- Purpose: the two end walls of a welded riser under a work positioner, whose table overhangs one end.
- Side plates: 15 mm thick, upright, inner faces 460 mm apart.
- Foot plate: its top face is the height datum.
- Top plate: underside at 437 mm.
- The outer faces of the two walls are 418 mm apart.
- The wall nearer the table takes about 16 kN downward.
- The tilt drive also rocks the riser sideways, from one side plate toward the other, with up to 3,000 N m shared by both walls.
- Indoors, with cutting dust. Need: 120 a year, two in each riser.

The side plates are stiff along the riser but weak across it. Each wall is a web in the other direction and keeps the frame from leaning over.

One shape serves both ends: a flat rectangle of 460 x 437 mm in 15 mm S235, laser cut and welded to foot, sides and top. It fits between the side plates, so its edges meet their flat inner faces and need no preparation.

The downward load gives 16,000 / (460 × 15) = 2.3 MPa. Half the rocking moment adds 1.5 × 10⁶ / (15 × 460² / 6) = 2.8 MPa. Both are small. Under 16 kN the wall shortens by only 0.005 mm, which keeps the overhung table steady. Thinner plate would carry the load, but matching the sides means one plate thickness for all four uprights.

CAD program (build123d, mm):

```python
"""Riser wall, drawn lying flat: x runs from side plate to side plate, y is up and z is the thickness.

y = 0 is the positioner's tilt axis; the foot plate's top face is at y = -875.
"""

import math
from functools import cache
from build123d import *

def oblong(u0, u1, v0, v1, radius=0):
    return [(u0, v0, radius), (u1, v0, radius), (u1, v1, radius), (u0, v1, radius)]


TILT_CENTRE = Vector(1130, -1855, 1120)
BEAM = 200
DECK = 20
DECK_Z = BEAM + DECK
PLATE = 25
WEB = 15
FACING = 2  # taken off the top plate's upper face after welding
RISER_WIDTH = 490
RISER_TOP = -420
SOLE = 20
RISER_LID = SOLE - FACING
RISER_FLOOR = DECK_Z + PLATE - TILT_CENTRE.Z


def outline(points):
    """A polygon of (u, v) or (u, v, corner radius) as a face on the XY plane."""
    corners, edges = [], []
    for before, here, after in zip(points[-1:] + points[:-1], points, points[1:] + points[:1]):
        p, radius = Vector(here[:2]), here[2] if len(here) > 2 else 0
        a, b = (Vector(before[:2]) - p).normalized(), (Vector(after[:2]) - p).normalized()
        half = math.radians(a.get_angle(b)) / 2
        if radius > 0:
            run = radius / math.tan(half)
            corners.append((p + a * run, p + (a + b).normalized() * (radius / math.sin(half) - radius), p + b * run))
        else:
            corners.append((p,))
    for here, after in zip(corners, corners[1:] + corners[:1]):
        if len(here) == 3:
            edges.append(Edge.make_three_point_arc(*here))
        if (after[0] - here[-1]).length > 1e-6:
            edges.append(Edge.make_line(here[-1], after[0]))
    face = Face(Wire(edges))
    return face if face.normal_at().Z > 0 else outline(points[::-1])


def flat_plate(points, thickness):
    with BuildPart() as plate:
        extrude(outline(points), thickness)
    return plate.part


@cache
def make_riser_wall():
    return flat_plate(oblong(WEB - RISER_WIDTH / 2, RISER_WIDTH / 2 - WEB, RISER_FLOOR, RISER_TOP - RISER_LID), WEB)


result = make_riser_wall()
```
